Design the removable cover over the mains bay at the back of a kitchen machine that is hosed down; 300 a year. Positions are x from the middle and z from the floor, seen on the mounting plane at y = 802.

M4 nuts wait in the rear posts at x = ±518, z = 160, 455 and 750, and in the base's sill at x = -260, 0 and 260, z = 121. The base's lower edge is at z = 106. The deck's rear skirt hangs down to z = 803 with its inner face at y = 803.5. In front of it a frame rail, its rear face at y = 800, carries a 3 mm sponge strip from z = 806 to 816.

Staff must reach the breaker toggles through a shielded well, 228 × 66, centred at (-267, 520). A hatch, 270 wide from z = 468 to 640, covers the well from outside. It hangs on two M3 pegs at x = -392 and -142, z = 475, and is held by two M4 thumb screws above them at z = 625. A separate stiffening rib will be welded on inside.

Water runs down the back of the machine, so the top joint decides the shape. The cover reaches up to z = 817, 14 mm up behind the deck's skirt and against the sponge strip, and water from the skirt drips outside it. For that it has to be thin: 1 mm of 304 on the mounting plane leaves 0.5 mm to the skirt's inner face.

I keep it flat, with no folded edges. It is 1070 mm wide and 711 mm high, laser-cut with 3 mm corners, and it weighs about 6 kg, which one person can lift. The welded rib gives it stiffness across the middle.

Nine 4.5 mm holes take the M4 screws, three of them along the sill, where a flat sheet would otherwise gape. The 228 × 66 mm opening matches the breaker well. The hatch's pegs and thumb screws go into pressed-in nuts, because 1 mm of sheet is too thin to tap.

The part in FreeCAD (millimetres):

```python
"""Rear cover."""

import FreeCAD as App
import Part
from FreeCAD import Vector

THIN = 1
SHEET = 1.5
M3 = 3
M4 = 4
M5 = 5
M6 = 6
CLEAR = {M3: 3.4, M4: 4.5, M5: 5.5, M6: 6.6}
CLINCH = {M3: 4.2, M4: 5.4, M5: 6.4, M6: 8.7}
DEPTH = 805
UNDER = 106
BACK = DEPTH - SHEET - 1.5  # the rear cover lies on this, and reaches up behind the deck's skirt
COVER_HALF = 535
COVER_TOP = 817
REAR_SCREWS = [(s * 518, z) for s in (-1, 1) for z in (160, 455, 750)]
SILL_SCREWS = [(x, 121) for x in (-260, 0, 260)]
HATCH_X = -267
HATCH_SCREWS, HATCH_PEGS = ([(HATCH_X + s * 125, z) for s in (-1, 1)] for z in (625, 475))
SHIELD = (228, 66)
DIN_AT = (-230, 520)


def plate(x0, z0, x1, z1, r, start, end):
    """A plate from start to end along Y, with its corners rounded."""
    box = Part.makeBox(x1 - x0, end - start, z1 - z0, Vector(x0, start, z0))
    corners = [e for e in box.Edges if e.BoundBox.YLength > (end - start) / 2]
    return box.makeFillet(r, corners)


def rounds(spots, d, start, end):
    """Cylinders at spots (x, z), from start to end along Y."""
    return [Part.makeCylinder(d / 2, end - start, Vector(x, start, z), Vector(0, 1, 0)) for x, z in spots]


COVER_FACE, SHIELD_AT = BACK + THIN, (HATCH_X, DIN_AT[1])

cover = plate(-COVER_HALF, UNDER, COVER_HALF, COVER_TOP, 3, BACK, COVER_FACE)
(w, h), (x, z) = SHIELD, SHIELD_AT
cover = cover.cut(plate(x - w / 2, z - h / 2, x + w / 2, z + h / 2, 3, BACK, COVER_FACE))
for spots, d in ((REAR_SCREWS + SILL_SCREWS, CLEAR[M4]), (HATCH_SCREWS, CLINCH[M4]), (HATCH_PEGS, CLINCH[M3])):
    cover = cover.cut(rounds(spots, d, BACK, COVER_FACE))

result = cover
Part.show(result)
```
